Four small valves run the lifts and vacuum grips of a two-armed wafer robot. This part carries them and joins their ports to the hoses. Datum: its middle, with the robots toward -y and +y.

- Valves on top: 12 mm wide, 54 mm long along y, M3 screws at y = ±22.
- Lift valve ports (x, y from the valve's middle): exhaust (0, -15), air (0, 0), raise (-2.5, -7.5), lower (2.5, 7.5).
- Grip valve ports: vacuum (0, 15), outlet (0, 7.5).
- Supplies and exhaust connect on the +x side; each robot's three hoses leave toward it. All fittings are M5; those for the hoses are 7 mm across flats.
- Foot plate below: holes for M4 at (-13, -19) and (13, 19).
- Two uprights leave 72 mm along x, from -33 to 39. The one on the +x side has a notch for the supplies' fittings, 54 mm wide and 34 mm high from the foot plate.
- 4.5 bar; vacuum to 80 kPa. A lift of 32 mm bore moves at 30 mm/s.
- 60 a year.

Drilled passages replace a nest of tees and hoses between four valves. The block is milled from 6061-T6 bar, 58 x 54 x 32 mm, then drilled and anodised. Every passage is a straight hole, so no core or joint is needed.

Three 4.2 mm galleries run right through along x for exhaust, air and vacuum. They are tapped M5 at both ends; one end takes the fitting, the other a plug. The valves stand at 13 mm pitch above them, 1 mm apart.

The passages lie on three levels, 6, 15 and 24 mm up, which leaves 4.8 mm of metal between levels. This also makes room for the fittings: a lift valve's two outlets are only 5 mm apart sideways, too close for 7 mm hexagons, but with 9 mm in height they stand 10.3 mm apart.

Holes of 2.5 mm lead down from the valves. At full lift speed the air under pressure in them moves at 804 x 30 / 4.9 = 4,900 mm/s, or 4.9 m/s. On its way out it expands from 5.5 to 1 bar absolute, and so reaches up to 4.9 x 5.5 = 27 m/s. That is still a small part of the 300 m/s or so at which a hole chokes.

CAD program (build123d, mm):

```python
"""Manifold. The valves' sub-base: three galleries run through under them, and each robot has three outlets. The origin is the middle of its underside."""

import math
from types import SimpleNamespace
from build123d import *

AXIS_Y = 225
MANIFOLD = (58, 54, 32)
MANIFOLD_SCREWS = [(-13, -19), (13, 19)]
MANIFOLD_TAPPED = 10
GALLERIES, GALLERY_Z, GALLERY_D, MANIFOLD_PORT, FEED_D = {"exhaust": -15, "air": 0, "vacuum": 15}, 24, 4.2, 6, 2.5
VALVE_SCREWS_Y = (-22, 22)
VALVE_TAPPED = 7
VALVE_X = {"A": {"grip": -19.5, "lift": 6.5}, "B": {"grip": 19.5, "lift": -6.5}}  # each grip valve lies in line with its hose
VALVE_FEEDS = {"lift": ("exhaust", "air"), "grip": ("vacuum",)}  # the grip valve is open at rest; only while its coil has current does it shut, and vent the paddle
OUTLETS = {"raise": ("lift", -2.5, -7.5, 6), "lower": ("lift", 2.5, 7.5, 15), "grip": ("grip", 0, 7.5, 15)}  # valve, port in its base, height of the outlet
FOLD_HOME = 135
ROBOTS = [
    SimpleNamespace(name="A", base=Location((0, -AXIS_Y, 0)), raised=0, carriage=-22.5, heading=162, fold=FOLD_HOME, parked=0, ports=90, barbs=(-10, 234), switches=1, tie_z=213.5),
    SimpleNamespace(name="B", base=Location((0, AXIS_Y, 0), (0, 0, 180)), raised=8, carriage=-156.5, heading=23, fold=-102, parked=-82.5, ports=180, barbs=(90, 90), switches=-1, tie_z=211.5),
]
UP = (Align.CENTER, Align.CENTER, Align.MIN)
DOWN = (Align.CENTER, Align.CENTER, Align.MAX)


def top(z):
    return Plane.XY.offset(z)


def under(z=0):
    return Plane((0, 0, z), x_dir=(1, 0, 0), z_dir=(0, 0, -1))


def flipped(points):
    """Plan points as an underside has them."""
    return [(x, -y) for x, y in points]


def holes(face, points, d, depth):
    with Locations(*[face.location * Pos(*p) for p in points]):
        Cylinder(d / 2, depth, align=DOWN, mode=Mode.SUBTRACT)


def valve_ports(kind):
    """The ports in a valve's base, each with the height of the bore that it leads to."""
    return [(0, GALLERIES[name], GALLERY_Z) for name in VALVE_FEEDS[kind]] + [(x, y, z) for valve, x, y, z in OUTLETS.values() if valve == kind]


def gallery_end(name, side):
    return Plane((side * MANIFOLD[0] / 2, GALLERIES[name], GALLERY_Z), x_dir=(0, 0, 1), z_dir=(side, 0, 0))


def outlet(r, name):
    """A port in the manifold's face toward that robot."""
    (valve, x, _, z), side = OUTLETS[name], math.copysign(1, r.base.position.Y)
    return Plane((VALVE_X[r.name][valve] + x, side * MANIFOLD[1] / 2, z), x_dir=(0, 0, 1), z_dir=(0, side, 0))


VALVES = [(kind, x) for stations in VALVE_X.values() for kind, x in stations.items()]
VALVE_SCREWS = [(x, y) for _, x in VALVES for y in VALVE_SCREWS_Y]
FEED_HOLES = [((station + x, y), MANIFOLD[2] - z) for kind, station in VALVES for x, y, z in valve_ports(kind)]
OUTLET_BORES = [(outlet(r, name), abs(outlet(r, name).origin.Y - y) + FEED_D) for r in ROBOTS for name, (_, _, y, _) in OUTLETS.items()]

length, _, height = MANIFOLD
with BuildPart() as manifold:
    Box(*MANIFOLD, align=UP)
    for name in GALLERIES:
        holes(gallery_end(name, 1), [(0, 0)], GALLERY_D, length)
        for side in (-1, 1):
            holes(gallery_end(name, side), [(0, 0)], 5, MANIFOLD_PORT)
    for port, depth in OUTLET_BORES:
        holes(port, [(0, 0)], GALLERY_D, depth)
        holes(port, [(0, 0)], 5, MANIFOLD_PORT)
    for at, depth in FEED_HOLES:
        holes(top(height), [at], FEED_D, depth)
    holes(top(height), VALVE_SCREWS, 3, VALVE_TAPPED)
    holes(under(), flipped(MANIFOLD_SCREWS), 4, MANIFOLD_TAPPED)

result = manifold.part
```
